This is the right wall of an open rack for 25 steel frames, each 276 mm over its flats and 1.2 mm thick, lying flat at 6.35 mm pitch; 3,000 a year. Heights are from the table, y from the rear end, and the rack may be 300 mm long. Slot floors lie 139 mm from the rack's centre plane, and frames arrive up to 2 mm off mid-slot. Cross members end 132 mm from that plane: a tray at heights 174 to 186 (M3 at y 85 and 191, height 180) and bars topping out at 7 (M3 at y 18, 26, 152 and 160, height 4). A plastic stop strip, 10 x 12 x 164 mm, has its rear face at y 53.7, its outer face on the slot-floor plane and M3 threads at heights 16 and 160; it outgrows the wall by 0.75 mm. Identical racks stack on 5 mm pins that stand 5 mm proud, 276 mm apart at y 138. The walls share 200 N; drying reaches 80 °C.

The wall is sawn from a ribbed 6063 extrusion and milled, because cutting 25 grooves from solid would waste over a third of it. It is 12 mm thick: 7 mm of groove and 5 mm behind. Ribs of 1.5 mm leave grooves 4.85 mm wide, starting 10 mm up, clear of the bars. At the loading end the ribs are bevelled to a 0.3 mm land, so the mouth is 6.05 mm high and takes a frame 2.4 mm off the middle; a 5 mm nose chamfer sets back the rib tips, and the slot floor, flared outward by 2.5 mm at the end face, guides it sideways.

An upright slot, 10.4 mm wide and 7 mm deep, holds the stop strip with its rear flank. The strip's upper screw gets a hole 2 mm longer than wide, for the plastic's growth. Counterbores 3.2 mm deep sink all the screw heads. The top edge has a 5 mm hole for a pressed pin, and the bottom edge a 5.5 mm socket, 6 mm deep, so that the edges carry the stack and the pins only locate it.

The part in FreeCAD (millimetres):

```python
"""Plain plate. The right plate: rib tips at x = 0, outer face toward +x."""

import math

import FreeCAD as App
import Part
from FreeCAD import Vector

WIDTH, LENGTH, HEIGHT, PLATE_T = 288, 276, 186, 12
SPAN, MIDDLE = WIDTH - 2 * PLATE_T, LENGTH / 2
CORNER_R = 2.5
NOSE_CHAMFER = 5
FRAME_FLATS, FRAME_R, SIDE_PLAY = 276, 148, 2
SLOTS, PITCH, RIB_T, BOTTOM_BAND = 25, 6.35, 1.5, 10
GROOVE_W, GROOVE_DEPTH = PITCH - RIB_T, (FRAME_FLATS + SIDE_PLAY - SPAN) / 2
GROOVE_ZS = [BOTTOM_BAND + GROOVE_W / 2 + i * PITCH for i in range(SLOTS)]
RIB_LAND, MOUTH_X, MOUTH_ANGLE = 0.3, 6.5, 30  # lead-in: both faces of each rib are bevelled, from root to tip
MOUTH_W = PITCH - RIB_LAND
SCREW_HOLE = 3.4
COUNTERBORE_D, COUNTERBORE_DEPTH = 6, 3.2
DRILL_POINT = 118
TRAY_W = 112
TRAY_H = 12
TRAY_WALL = 6
TRAY_Z = HEIGHT - TRAY_H
TRAY_SCREW_YS = [-(TRAY_W - TRAY_WALL) / 2, (TRAY_W - TRAY_WALL) / 2]
BAR_Z = 4
BAR_YS = [22, 156]
BAR_SCREW_YS = [-4, 4]
STOP_W = 10
STOP_T = 12
STOP_Z = 88
STOP_BEVEL = 1
STOP_X = SPAN / 2 + GROOVE_DEPTH - STOP_T / 2
STOP_Y = round(MIDDLE - math.sqrt(FRAME_R ** 2 - (STOP_X - STOP_T / 2 + STOP_BEVEL) ** 2) - STOP_W / 2, 1)
STOP_SCREW_ZS = [-72, 72]
STOP_FLOAT = 2  # the upper screw's travel in its slot: the acetal outgrows the plate by 0.75 at 80 C
SEAT_W, SEAT_TOP = STOP_W + 0.4, 180
SEAT_Y = STOP_Y + (SEAT_W - STOP_W) / 2  # the stop lies against the seat's rear flank
PIN_D = 5
PIN_IN = 8
SOCKET_D, SOCKET_DEPTH = 5.5, 6  # takes the pin of the cassette below
BODY_SCREWS = [(MIDDLE + y, TRAY_Z + TRAY_H / 2) for y in TRAY_SCREW_YS]
BODY_SCREWS += [(bar + y, BAR_Z) for bar in BAR_YS for y in BAR_SCREW_YS]
STOP_SCREWS = [(STOP_Y, STOP_Z + z) for z in STOP_SCREW_ZS]


def drilled(d, depth):
    """What a drill takes out below z = 0, with its point."""
    point = d / 2 / math.tan(math.radians(DRILL_POINT / 2))
    down = Vector(0, 0, -1)
    hole = Part.makeCylinder(d / 2, depth, Vector(0, 0, 0), down)
    return hole.fuse(Part.makeCone(d / 2, 0, point, Vector(0, 0, -depth), down))


def polygon(points):
    """The flat face inside a closed row of points."""
    return Part.Face(Part.makePolygon(points + points[:1]))


def slot(length, width):
    """An upright slot's face in the YZ plane, around the origin; length is from centre to centre."""
    h, r = length / 2, width / 2
    return Part.Face(Part.Wire([
        Part.LineSegment(Vector(0, r, -h), Vector(0, r, h)).toShape(),
        Part.Arc(Vector(0, r, h), Vector(0, 0, h + r), Vector(0, -r, h)).toShape(),
        Part.LineSegment(Vector(0, -r, h), Vector(0, -r, -h)).toShape(),
        Part.Arc(Vector(0, -r, -h), Vector(0, 0, -h - r), Vector(0, r, -h)).toShape(),
    ]))


def mouth():
    """The flare at the loading end of a groove: across the end face, then along the nose chamfer and out past the rib tips."""
    wide = MOUTH_W / 2
    narrow = wide - NOSE_CHAMFER * math.tan(math.radians(MOUTH_ANGLE))
    inner = LENGTH - NOSE_CHAMFER
    across = polygon([
        Vector(MOUTH_X, LENGTH, -wide),
        Vector(MOUTH_X, LENGTH, wide),
        Vector(MOUTH_X, inner, narrow),
        Vector(MOUTH_X, inner, -narrow),
    ]).extrude(Vector(-2 * MOUTH_X, 0, 0))
    # Half a cone closes the flare at the root of the ribs
    root = polygon([
        Vector(MOUTH_X, LENGTH, 0),
        Vector(MOUTH_X, LENGTH, wide),
        Vector(MOUTH_X, inner, narrow),
        Vector(MOUTH_X, inner, 0),
    ]).revolve(Vector(MOUTH_X, 0, 0), Vector(0, 1, 0), 180)
    s = math.sqrt(0.5)
    along = polygon([
        Vector(NOSE_CHAMFER, LENGTH, wide),
        Vector(NOSE_CHAMFER - wide * s, LENGTH + wide * s, 0),
        Vector(NOSE_CHAMFER, LENGTH, -wide),
        Vector(NOSE_CHAMFER + wide * s, LENGTH - wide * s, 0),
    ]).extrude(Vector(-s, -s, 0) * (2 * NOSE_CHAMFER))
    return across.fuse(root).removeSplitter().fuse(along).removeSplitter()


flare, pin_hole, socket = mouth(), drilled(PIN_D, PIN_IN), drilled(SOCKET_D, SOCKET_DEPTH)

plate = Part.makeBox(PLATE_T, LENGTH, HEIGHT)
corners = [e for e in plate.Edges if e.BoundBox.ZMin > HEIGHT - 0.1 and e.BoundBox.XLength > 1]
plate = plate.makeFillet(CORNER_R, corners)

# Nose chamfer at the loading end
nose = polygon([Vector(0, LENGTH - NOSE_CHAMFER, 0), Vector(NOSE_CHAMFER, LENGTH, 0), Vector(0, LENGTH, 0)])
plate = plate.cut(nose.extrude(Vector(0, 0, HEIGHT)))

# Grooves, and the rear stop's seat across them
grooves = [Part.makeBox(GROOVE_DEPTH, LENGTH, GROOVE_W, Vector(0, 0, z - GROOVE_W / 2)) for z in GROOVE_ZS]
seat = slot(2 * SEAT_TOP - SEAT_W, SEAT_W).translated(Vector(0, SEAT_Y, 0)).extrude(Vector(GROOVE_DEPTH, 0, 0))
plate = plate.cut(grooves).cut(seat).removeSplitter()
plate = plate.cut([flare.translated(Vector(0, 0, z)) for z in GROOVE_ZS])

# Screw holes, and the slot for the stop's upper screw
inward = Vector(-1, 0, 0)
for y, z in BODY_SCREWS + STOP_SCREWS[:1]:
    for d, depth in (SCREW_HOLE, PLATE_T), (COUNTERBORE_D, COUNTERBORE_DEPTH):
        plate = plate.cut(Part.makeCylinder(d / 2, depth, Vector(PLATE_T, y, z), inward))
for width, depth in (SCREW_HOLE, PLATE_T), (COUNTERBORE_D, COUNTERBORE_DEPTH):
    face = slot(STOP_FLOAT, width).translated(Vector(PLATE_T, *STOP_SCREWS[1]))
    plate = plate.cut(face.extrude(inward * depth))

# Stacking pin above, socket below
plate = plate.cut(pin_hole.translated(Vector(PLATE_T / 2, MIDDLE, HEIGHT)))
socket = socket.rotated(Vector(0, 0, 0), Vector(1, 0, 0), 180)
plate = plate.cut(socket.translated(Vector(PLATE_T / 2, MIDDLE, 0)))

result = plate.removeSplitter()
Part.show(result)
```
